- The grip on a crank arm and on a latch lever of a hand-worked clean-room tool. One knob serves both.
- Both arms are 12 mm thick and can be drilled through from behind. Their ends are 22 and 21 mm wide.
- The hand pushes, pulls and swings it from any side, with at most 25 N.
- Room on the lever: at the end of travel a frame post comes close. Its edge, rounded to a radius of 0.8 mm, is 18 mm from the arm's face, and beyond that its side runs 19 mm from the knob's axis.
- Room on the crank: at its lowest the knob's axis is 29 mm above the bench.
- Touched with gloves, wiped with isopropanol; nothing may flake or trap dirt.
- 40 a year.

Since the hand comes from every side, the grip is a ball. At 32 mm across it passes the post's edge with 3.8 mm to spare and stays 13 mm above the bench.

I turn it from stainless 303 and polish it. There is no coating to flake, and isopropanol doesn't harm it. At 40 a year, bar and a set of jaws bored to the ball are enough.

A flat, cut 13 mm from the centre, seats it on the arm. The flat is 18.7 mm across, so it lies wholly on the narrower arm, which is 21 mm wide.

An M6 thread, 12 mm deep, takes a screw from behind the arm, so the ball's surface has no hole. A side push of 25 N at 13 mm tips the knob about the flat's edge and adds only 25 x 13 / 9.3 = 35 N to that screw.

CAD program (build123d, mm):

```python
"""Ball knob."""

import math
from typing import NamedTuple
from build123d import *

X, Y, Z = Vector(1, 0, 0), Vector(0, 1, 0), Vector(0, 0, 1)
HANGING = (Align.CENTER, Align.CENTER, Align.MAX)
THREAD_PITCH = {2.5: 0.45, 3: 0.5, 4: 0.7, 5: 0.8, 6: 1, 8: 1.25, 10: 1}  # M10 is fine
TAP_DRILL = {2.5: 2.05, 3: 2.5, 4: 3.3, 5: 4.2, 6: 5, 8: 6.8, 10: 9}
CAP, BUTTON, COUNTERSUNK, HEXAGON, SHOULDER = "ISO4762", "ISO7380", "ISO10642", "ISO4017", "low-head shoulder screw"
HEADS = {  # diameter, height, key
    CAP: {3: (5.5, 3, 2.5), 4: (7, 4, 3), 5: (8.5, 5, 4), 6: (10, 6, 5), 8: (13, 8, 6)},
    BUTTON: {2.5: (4.7, 1.4, 1.5), 4: (7.6, 2.2, 2.5), 5: (9.5, 2.75, 3), 6: (10.5, 3.3, 4), 8: (14, 4.4, 5)},
    COUNTERSUNK: {3: (6.72, 1.86, 2)},
    HEXAGON: {4: (8.1, 2.8, 7)},
    SHOULDER: {5: (10, 3, 3)},
}
HEAD_UNDER = 0.2  # of a sunk head, below the face
CRANK_X, CRANK_Z, CRANK_Y = 764, 34, (-257, -245)
CRANK_R = 143
CRANK_TILT = 2
KNOB_D, KNOB_FLAT = 32, 13
LEVER_X = (755, 767)
LEVER_Y = (-254.5, -88)
LEVER_Z = 224.5
LEVER_H = 21


def span(ends):
    return abs(ends[1] - ends[0])


def facing(point, way, across=None):
    """A place whose z points along way, and whose x along across."""
    return Plane(origin=point, z_dir=way, x_dir=across).location


class Screws(NamedTuple):
    """Like screws: grip is what they pass through, sink the depth of their counterbores."""

    standard: str
    d: float
    length: float
    grip: float
    sink: float
    places: list


def sunk(d, length, thickness, mouths):
    """Cap screws through a piece of this thickness, their heads just under its face."""
    sink = HEADS[CAP][d][1] + HEAD_UNDER
    return Screws(CAP, d, length, round(thickness - sink, 2), sink, [at * Pos(Z=-sink) for at in mouths])


CRANK_AT = facing((CRANK_X, CRANK_Y[1], CRANK_Z), -Y, -X) * Rot(Z=-CRANK_TILT)
KNOBS_AT = [CRANK_AT * Pos(CRANK_R, 0, CRANK_Y[1] - CRANK_Y[0]), facing((LEVER_X[0], LEVER_Y[0] + LEVER_H / 2, LEVER_Z), -X)]
KNOB_SCREWS = sunk(6, 16, span(LEVER_X), [at * facing((0, 0, -span(LEVER_X)), -Z) for at in KNOBS_AT])


def drill(at, places, d, start, end):
    """Holes from start to end below each of the places."""
    with Locations(*[at.inverse() * place * Pos(Z=-start) for place in places]):
        Cylinder(d / 2, end - start, align=HANGING, mode=Mode.SUBTRACT)


def thread_depth(screws):
    """The thread runs a pitch and a half past the screw's tip, to the next half millimetre."""
    return math.ceil(2 * (screws.length - screws.grip + 1.5 * THREAD_PITCH[screws.d])) / 2


def tapped_holes(at, screws, through=0):
    end = screws.grip + (through or thread_depth(screws))
    drill(at, screws.places, screws.d, screws.grip, end)
    if not through:
        drill(at, screws.places, TAP_DRILL[screws.d], end, end + 2 * THREAD_PITCH[screws.d])


with BuildPart() as knob:
    with Locations((0, 0, KNOB_FLAT)):
        Sphere(KNOB_D / 2)
    split(bisect_by=Plane.XY)
    tapped_holes(KNOBS_AT[0], KNOB_SCREWS)

result = knob.part
```
